It carries the rack drive of a portal's second truck and must follow its rail when the gauge changes. Datum: x = 0 on the rail's centre line, y = 0 on the pinion's axis.

- Slides 7 mm each way in x on a flat shelf, between walls 368 mm apart.
- Held by four fixed bushes, 19.8 mm in diameter, at x ±140, y -190 and 140. Their 36 mm collars begin 18.7 mm above the shelf.
- Gearbox neck, 94 mm in diameter, at x 76, with four M8 screws on a 110 mm circle, at 45° to x and y.
- Two guide rollers with eccentric collars hang below at x ±61.1, y -130, each in a block of 60 x 70 x 25 mm that is welded under the plate; a socket 42 mm wide must reach their nuts from above.
- M18 sensor at x -95, y 150.
- Rack force: 12 kN peak along y, 78.5 mm below the plate.
- 20 a year.

Everything that must keep its distance to the rail sits on one plate: pinion, rollers and sensor. The mesh then stays set while the truck wanders. It measures 340 x 400 x 20 mm, which leaves 7 mm to each wall at the end of its slide.

Thickness follows from the rack force. It tips the plate with 12 kN x 0.0885 m = 1.06 kN m; half of that on the section through the gearbox hole, 245 x 20² / 6 = 16,400 mm³, gives 32 N/mm².

Laser cutting makes the outline, the 94.5 mm gearbox hole and the 44 mm socket wells. The roller blocks are welded under the wells before anything is milled. The four slots, 34 x 20 mm, are milled, as their flanks pass the rack force to the bushes. Spot faces, nominally 1.5 mm deep, at both ends of each slot leave 18.5 mm under the collars, so the plate has 0.2 mm of play and cannot be clamped. The 18.5 mm is measured from the underside, not the depth from the top: rolled plate can be more than 0.2 mm too thick. Welding can bow it by more than that too, so the underside is first skimmed flat round the blocks; a cut of 0.5 mm raises the stress to 34 N/mm². The sensor screws into its own M18 thread.

CAD program (build123d, mm):

```python
"""Floating plate."""

import math
from build123d import *

CLEAR = {3: 3.4, 4: 4.5, 5: 5.5, 6: 6.6, 8: 9, 10: 11, 12: 13.5, 16: 17.5, 20: 22}  # ISO 273 medium
RAIL_WEB = 28
RAIL_HEAD = (70, 32)
DOG_X = 95
RACK_PITCH_LINE = 26
PINION_D = 72
SENSOR_D = 18
TRAVEL_PLATE, TRAVEL_PLATE_Y, TRAVEL_BUSH_PITCH, FLOAT = (340, 400), -25, (280, 330), 7  # FLOAT is how far the plate slides each way
PLATE_BUSH = 20
PLATE_SPOT = (40, 1.5)
ROLLER = (52, 24)
ROLLER_Y = -130
ROLLER_WELL = 44
ROLLER_PLAY = 0.2
GEARBOX = dict(body=120, length=150, pilot=90, pcd=110, screw=8, out=6, out_d=80, out_pcd=63, out_n=8, out_screw=8, spigot=40)  # with an output flange
BELL_D = 94
DRIVE_PLATE_T = 20
UP = (0, 0, 1)
RIGHT = (1, 0, 0)
BACK = (0, 1, 0)
BELOW = (Align.CENTER, Align.CENTER, Align.MAX)
BOTH = (-1, 1)


def at(point, up=UP, along=None):
    """The place at point whose z is up and whose x is along."""
    return Plane(point, x_dir=along or (BACK if abs(up[0]) > 0.9 else RIGHT), z_dir=up).location


def ring(pcd, count, start=0, centre=(0, 0)):
    turns = [math.radians(start + 360 * k / count) for k in range(count)]
    return [(centre[0] + pcd / 2 * math.cos(a), centre[1] + pcd / 2 * math.sin(a)) for a in turns]


def corners(size, centre=(0, 0)):
    return [(centre[0] + i * size[0] / 2, centre[1] + j * size[1] / 2) for i in BOTH for j in BOTH]


def drill(d, points, face, depth):
    """Holes into the face that looks that way."""
    with Locations(*[at(p, face) for p in points]):
        Cylinder(d / 2, depth, align=BELOW, mode=Mode.SUBTRACT)


GEARBOX_BOLTS = ring(GEARBOX["pcd"], 4, 45)
TRAVEL_PINION_X = RAIL_WEB / 2 + RACK_PITCH_LINE + PINION_D / 2
SENSOR_AT = (-DOG_X, 150)
TRAVEL_BUSHES = corners(TRAVEL_BUSH_PITCH, (0, TRAVEL_PLATE_Y))
ROLLERS = [(side * (RAIL_HEAD[0] + ROLLER_PLAY + ROLLER[0]) / 2, ROLLER_Y) for side in BOTH]


def bell_holes():
    with BuildSketch(mode=Mode.PRIVATE) as holes:
        Circle(BELL_D / 2 + 0.25)
        with Locations(*GEARBOX_BOLTS):
            Circle(CLEAR[GEARBOX["screw"]] / 2)
    return holes.sketch


shift = FLOAT

with BuildPart() as plate:
    with BuildSketch():
        with Locations((0, TRAVEL_PLATE_Y)):
            RectangleRounded(*TRAVEL_PLATE, 10)
        with Locations((TRAVEL_PINION_X, 0)):
            add(bell_holes(), mode=Mode.SUBTRACT)
        with Locations(SENSOR_AT):
            Circle(SENSOR_D / 2, mode=Mode.SUBTRACT)
        with Locations(*ROLLERS):  # for the socket that locks each eccentric
            Circle(ROLLER_WELL / 2, mode=Mode.SUBTRACT)
        with Locations(*TRAVEL_BUSHES):
            if shift:
                SlotOverall(PLATE_BUSH + 2 * shift, PLATE_BUSH, mode=Mode.SUBTRACT)
            else:
                Circle(PLATE_BUSH / 2, mode=Mode.SUBTRACT)
    extrude(amount=DRIVE_PLATE_T)
    for end in {-shift, shift}:
        drill(PLATE_SPOT[0], [(x + end, y, DRIVE_PLATE_T) for x, y in TRAVEL_BUSHES], UP, PLATE_SPOT[1])

result = plate.part
```
